Eight rollers, 90 mm apart, carry trays across an indoor cart on axles that don't turn, and this part holds one end of all eight so that each can be lowered in from above. The axle ends are 12 mm high with flats 10 mm apart; 25 mm below their axes are two steel ledges, 660 mm apart, that bear the part, and a cover's web stands against its front, fixed by M5 screws 12 mm below the axes at 38, 241 and 317 mm either side of the middle. The cover also brings a keeper bar that holds the axles down, with its underside 6.5 mm above their axes. The chain runs 11 mm behind that web, with two guide shoes on M6 screws 11 mm below the axes at 270 mm, and a sounder uses M3 screws 12 mm below at 134 and 182 and a 7 mm lead sleeve at 171, level with the axes; tray and rollers load the part with 315 N, and 120 are made a year.

A flat bar on edge is stiff downward and thin enough for the gap. At 6 mm it stays 5 mm clear of the chain and gives an M5 screw six threads' worth of depth and more. It is S235, laser-cut, and welded onto the ledges, with 15 mm of bearing at each end.

The notches are 10.3 mm wide, so the flats stop the axles from turning, and 12.6 deep, so the axles lie wholly inside. Their mouths widen by 2 mm each side at 45 degrees, to guide a roller in.

Below the notches 18.7 mm of height remains. As a beam on its own, 315 N x 660 / 8 = 26 N m over 6 x 18.7² / 6 gives 74 MPa, a little more where an M5 hole lies beside a notch, and the cover screwed to it helps. All threads are tapped in the bar itself. An open slot, 7.4 wide, takes the sounder's sleeve.

The part in build123d (millimetres):

```python
"""Axle bar. x runs along it from its middle, y to the back, z up; the origin lies 630 below the rollers' axes and 545 behind the bar's front face."""

from build123d import *

SHEET = 3
TIER_Z = 605
WEB_Y = 548
BRACKET_X = 279
SLOTTED_X = (-BRACKET_X, 0, BRACKET_X)
SLOTTED_SCREWS = [(x, z) for x in (-38, 38) for z in (618, 643)]
SOUNDER_X, SOUNDER_Z, SOUNDER_HOLES = 158, 630, (48, 24)
SOUNDER_LEAD_X = 171
SLEEVE_D = 7
BAR_T = 6
BAR_X = 345
BAR_LEAD = 2
ROLLER_Z = 630
ROLLER_PITCH = 90
ROLLERS = 8
ROLLER_X = [(k - (ROLLERS - 1) / 2) * ROLLER_PITCH for k in range(ROLLERS)]
SPINDLE_D = 12
SPINDLE_FLAT = 10
SHOE_X = 270
SHOE_Z = 619
RIGHT = (1, 0, 0)
BACK = (0, 1, 0)
ON_BASE = (Align.CENTER, Align.CENTER, Align.MIN)
SIDES = (-1, 1)


def grid(w, h, x=0, y=0):
    return [(x + i * w / 2, y + j * h / 2) for i in SIDES for j in SIDES]


def facing(points, way):
    """A place at each point with its z axis along way; on an upright face its y axis points up."""
    return [Location(Plane(p, x_dir=RIGHT if abs(way[2]) > 0.5 else (-way[1], way[0], 0), z_dir=way)) for p in points]


def boss(points, way, d, length, mode=Mode.ADD):
    with Locations(*facing(points, way)):
        Cylinder(d / 2, length, align=ON_BASE, mode=mode)


def drill(points, way, d, depth):
    boss(points, way, d, depth, Mode.SUBTRACT)


def block(xs, ys, zs, mode=Mode.ADD):
    with Locations((sum(xs) / 2, sum(ys) / 2, sum(zs) / 2)):
        Box(abs(xs[1] - xs[0]), abs(ys[1] - ys[0]), abs(zs[1] - zs[0]), mode=mode)


def polygon(points):
    with BuildSketch() as outline:
        with BuildLine():
            Polyline(*points, close=True)
        make_face()
    return outline.sketch


WEB_IN = WEB_Y - SHEET
SPINDLE_SLOT = (SPINDLE_D + 0.6, SPINDLE_FLAT + 0.3)
PLATE_SCREWS = [(x + dx, z) for x in SLOTTED_X for dx, z in SLOTTED_SCREWS]
SOUNDER_SCREWS = grid(*SOUNDER_HOLES, SOUNDER_X, SOUNDER_Z)
BAR_SPLIT = ROLLER_Z + SPINDLE_SLOT[0] / 2
SHOES = [(s * SHOE_X, SHOE_Z) for s in SIDES]


def spindle_slots(y, depth):
    """Slots that take the flats of the roller axles."""
    for x in ROLLER_X:
        block((x - SPINDLE_SLOT[1] / 2, x + SPINDLE_SLOT[1] / 2), (y, y + depth), (ROLLER_Z - SPINDLE_SLOT[0] / 2, ROLLER_Z + SPINDLE_SLOT[0] / 2), Mode.SUBTRACT)


mouth = SPINDLE_SLOT[1] / 2 + BAR_LEAD
with BuildPart() as bar:
    block((-BAR_X, BAR_X), (-WEB_IN, BAR_T - WEB_IN), (TIER_Z, BAR_SPLIT))
    spindle_slots(-WEB_IN, BAR_T)
    with BuildSketch(Plane.XZ.offset(WEB_IN)):
        for x in ROLLER_X:
            add(polygon([(x, BAR_SPLIT - mouth), (x + mouth, BAR_SPLIT), (x - mouth, BAR_SPLIT)]))
        with Locations((SOUNDER_LEAD_X, BAR_SPLIT)):
            SlotCenterToCenter(2 * (BAR_SPLIT - SOUNDER_Z), SLEEVE_D + 0.4, 90)
    extrude(amount=BAR_T, dir=BACK, mode=Mode.SUBTRACT)
    for d, places in ((5, PLATE_SCREWS), (3, SOUNDER_SCREWS), (6, SHOES)):
        drill([(x, -WEB_IN, z) for x, z in places if z < ROLLER_Z], BACK, d, BAR_T)

result = bar.part
```
